Design the anchor for the driven end of a robotic finger's tendon, a 0.6 mm polymer braid that ends in a knot 2 mm across and 1.5 mm long.

- The anchor sits in a bronze slider, in a flat-ended pocket 3.5 mm in diameter. The tendon leaves through a 0.9 mm hole in the pocket's 1 mm end wall, and pulls the anchor against that wall.
- In two of the five places, a coil spring of 3.3 mm outside and 2.3 mm inside diameter stands between anchor and wall.
- An M1.6 set screw crosses the pocket right behind the anchor, 3.32 mm from the wall to its axis where there is no spring. It must not touch the knot.
- Pull: up to 180 N, with 200 N once to set the knot.
- The anchor must slide out when the set screw is removed, and be used again. Yearly number: 150.

The knot has to be both held and shielded from the set screw, so the anchor is a cup with the knot inside. It is a plain turned part in 303 stainless, 3.2 mm in diameter and 2.4 mm long. That leaves 0.15 mm all round in the pocket, so it slides out easily, and brings its rear face 0.12 mm short of the screw. A length of 2.5 mm would leave only 0.02 mm: with an error of 0.05 mm in the stop's length and as much in the screw's place, the two could overlap by 0.08 mm, and the screw would then not go in. At 2.4 mm the same errors still leave 0.02 mm.

The cup is drilled 2.2 mm wide and 1.5 mm deep, and the drill's own point makes the seat: the knot draws into that cone and is squeezed evenly. A 0.7 mm hole leads the tendon on. The wall round the knot is 0.5 mm, and the screw can touch only its rim.

Against the slider's end wall the stop bears on 7.4 mm², so 180 N gives 24 MPa on the bronze. On the spring it still covers a ring from 2.3 to 3.2 mm, which is enough for the last coil to push on.

The model, in build123d:

```python
"""Tendon stop. A cup for the inner knot, which bears in the drill's cone; its mouth is at z = 0."""

from collections import namedtuple
from math import radians, tan
from build123d import *

LEAD_IN = 0.3  # chamfer on sunk holes; this part has none
KNOT_D, KNOT_L, KNOT_BORE = 2, 1.5, 0.7  # a stopper knot at each end, set with 200 N and its tail melted to a bead, draws into a cone; it keeps half of the braid's strength, 300 N
STOP_D = 3.2
STOP_L = 2.4  # ends 0.12 short of the set screw
CUP_D = KNOT_D + 0.2  # the knot's room in the stop
ON_FLOOR = (Align.CENTER, Align.CENTER, Align.MIN)
PITCH = {1.6: 0.35, 2: 0.4, 2.5: 0.45, 3: 0.5, 4: 0.7, 8: 1.25}  # ISO coarse threads
Z = Vector(0, 0, 1)
Drilling = namedtuple("Drilling", "at along d depth tap ream blind flat sunk", defaults=(0, False, False, False, False))


def drilled(holes):
    """The room that these holes take; threads are plain, at the major diameter."""
    rooms = []
    for hole in holes:
        axis = Plane(origin=hole.at, z_dir=hole.along)
        core = hole.d - PITCH[hole.d] if hole.tap else hole.d
        room = Solid.make_cylinder(core / 2, hole.depth or LEAD_IN, axis)
        if hole.sunk:
            room = room.fuse(Solid.make_cone(hole.d / 2 + LEAD_IN, hole.d / 2 - LEAD_IN, 2 * LEAD_IN, axis))
        if hole.tap:
            room = room.fuse(Solid.make_cylinder(hole.d / 2, hole.tap, axis))
        if hole.blind and not hole.flat:
            room = room.fuse(Solid.make_cone(core / 2, 0, core / 2 / tan(radians(59)), axis.offset(hole.depth)))
        rooms.append(room.clean())
    return rooms


with BuildPart() as stop:
    Cylinder(STOP_D / 2, STOP_L, align=ON_FLOOR)
    Hole(KNOT_BORE / 2)
    add(drilled([Drilling((0, 0, 0), Z, CUP_D, KNOT_L, blind=True)]), mode=Mode.SUBTRACT)

result = stop.part
```
